- Joins a robot arm's foot to its lifting mast, and lets cables and air in. 150 a year.
- Datum: centre of the underside; y to the rear.
- Mast, below: 200 mm square top, pilot 99.88 x 3 high, four M12 threads on a 160 square, 8 mm dowel at (86, 0) standing 8.
- Foot, above: 184 across, spigot 119.88 x 3, eight M8 threads on a 140 circle from 0°, and on that circle at 22.5° a hole 9 deep for an 8 mm dowel, which this part holds, standing 8.
- Rear face: a 20 mm round socket at x = 25, z = 18, with M4 screws 18 each side; a hood with M5 screws at x = ±72, z = 18.
- Beside the socket, a plug of 24 x 14 and an 8 mm air tube pass from the mast to the rear, and a second 8 mm air tube comes back in to the foot.
- Left face: cover, M4 screws at y = ±36, z = 28.
- Load: 850 N m tilting, 841 N m turning.

The foot covers its own screw circle, so its M8 screws come from below, with heads sunk 15 mm. The M12 screws stand outside the foot, where a key reaches them. At 850 N m the most loaded M8 carries 4 × 850/(8 × 0.14) = 3.0 kN.

The rear entries set the thickness. A duct 30 mm wide and 24 mm high, open below, passes the plug, with the air tubes in its upper corners. A 35 mm plate leaves 11 mm above it, and 7 mm under the recess for the foot's spigot. The 20 mm socket bore runs beside it into the centre.

The part is milled from 6061 plate in two set-ups; the socket bore, threads and dowel holes follow in a jig. A 100 mm bore fits the mast's pilot, and a recess of 120 x 4 mm takes the foot's spigot. The outline is 200 mm square like the mast's top. It is tumbled and painted.

The part in CadQuery (millimetres):

```python
"""Foot plate."""

import math
import cadquery as cq

PITCH = {3: 0.5, 4: 0.7, 5: 0.8, 6: 1, 8: 1.25, 10: 1.5, 12: 1.75}
CLEAR = {3: 3.4, 4: 4.5, 5: 5.5, 6: 6.6, 8: 9, 10: 11, 12: 13.5}
SINK = {3: 6, 4: 8, 5: 9.5, 6: 11, 8: 14, 10: 18}  # counterbores
MAST_PLATE = 200
MAST_PILOT = 100
MAST_PIN = (86, 0)
SOCKET_SCREW = 18
FOOT_PLATE_T = 35
FOOT_BOLTS = 160
FOOT_PCD = 140
FOOT_SINK, FOOT_PIN, FOOT_PIN_ANGLE = (SINK[8], 15), 8, 22.5
PIN_TIGHT = 0.02  # comes off the hole that holds a dowel
BOX_EAR = 72
BOX_UP = 18
BASE_SOCKET_X, BASE_SOCKET_D, DUCT_X, DUCT_W, DUCT_H = 25, 20, -25, 30, 24
OUTLET_UP = 28
OUTLET_SCREW = 36


def polar(r, angle):
    return (r * math.cos(math.radians(angle)), r * math.sin(math.radians(angle)))


def blind(d, depth, face, points):
    """Holes that enter the face at each point, along its workplane's normal."""
    return face.pushPoints(points).circle(d / 2).extrude(depth)


def tapped(d, depth, face, points):
    """Blind threads, with the tap drill's depth beyond them."""
    drill = blind(d - PITCH[d], depth + 2 * PITCH[d], face, points)
    return blind(d, depth, face, points).union(drill)


def dowel_depth(d, depth):
    """Blind and reamed, with room for the drill's point."""
    return depth + 0.3 * d


FOOT_SPIGOT = 120
FOOT_COUNT = 8
FOOT_SEAT = 3

w = MAST_PLATE / 2
bottom = cq.Workplane("XY")
top = cq.Workplane("XY", origin=(0, 0, FOOT_PLATE_T))
back = cq.Workplane("XZ", origin=(0, w, 0))
side = cq.Workplane("YZ", origin=(-w, 0, 0))

box_threads = [(s * BOX_EAR, BOX_UP) for s in (-1, 1)]
outlet_threads = [(s * OUTLET_SCREW, OUTLET_UP) for s in (-1, 1)]
base_socket_screws = [(BASE_SOCKET_X + s * SOCKET_SCREW, BOX_UP) for s in (-1, 1)]

plate = (
    cq.Workplane("XY")
    .box(MAST_PLATE, MAST_PLATE, FOOT_PLATE_T, centered=(True, True, False))
    .edges("|Z")
    .fillet(6)
)

# pilot and spigot
plate = plate.cut(bottom.circle(MAST_PILOT / 2).extrude(FOOT_PLATE_T))
plate = plate.cut(top.circle(FOOT_SPIGOT / 2).extrude(-(FOOT_SEAT + 1)))

# bolts
plate = plate.cut(
    bottom.rarray(FOOT_BOLTS, FOOT_BOLTS, 2, 2).circle(CLEAR[12] / 2).extrude(FOOT_PLATE_T)
)
foot_circle = bottom.polarArray(FOOT_PCD / 2, 0, 360, FOOT_COUNT)
plate = plate.cut(foot_circle.circle(CLEAR[8] / 2).extrude(FOOT_PLATE_T))
plate = plate.cut(foot_circle.circle(FOOT_SINK[0] / 2).extrude(FOOT_SINK[1]))

# dowels
plate = plate.cut(blind(FOOT_PIN, dowel_depth(FOOT_PIN, 9), bottom, [MAST_PIN]))
tight = FOOT_PIN - PIN_TIGHT
plate = plate.cut(
    blind(tight, -dowel_depth(tight, 8), top, [polar(FOOT_PCD / 2, FOOT_PIN_ANGLE)])
)

# threads in the edges
plate = plate.cut(tapped(5, 12, back, box_threads))
plate = plate.cut(tapped(4, 12, side, outlet_threads))
plate = plate.cut(tapped(4, 12, back, base_socket_screws))

# socket and duct
plate = plate.cut(blind(BASE_SOCKET_D, w, back, [(BASE_SOCKET_X, BOX_UP)]))
plate = plate.cut(back.center(DUCT_X, DUCT_H / 2).rect(DUCT_W, DUCT_H).extrude(w))

result = plate
```
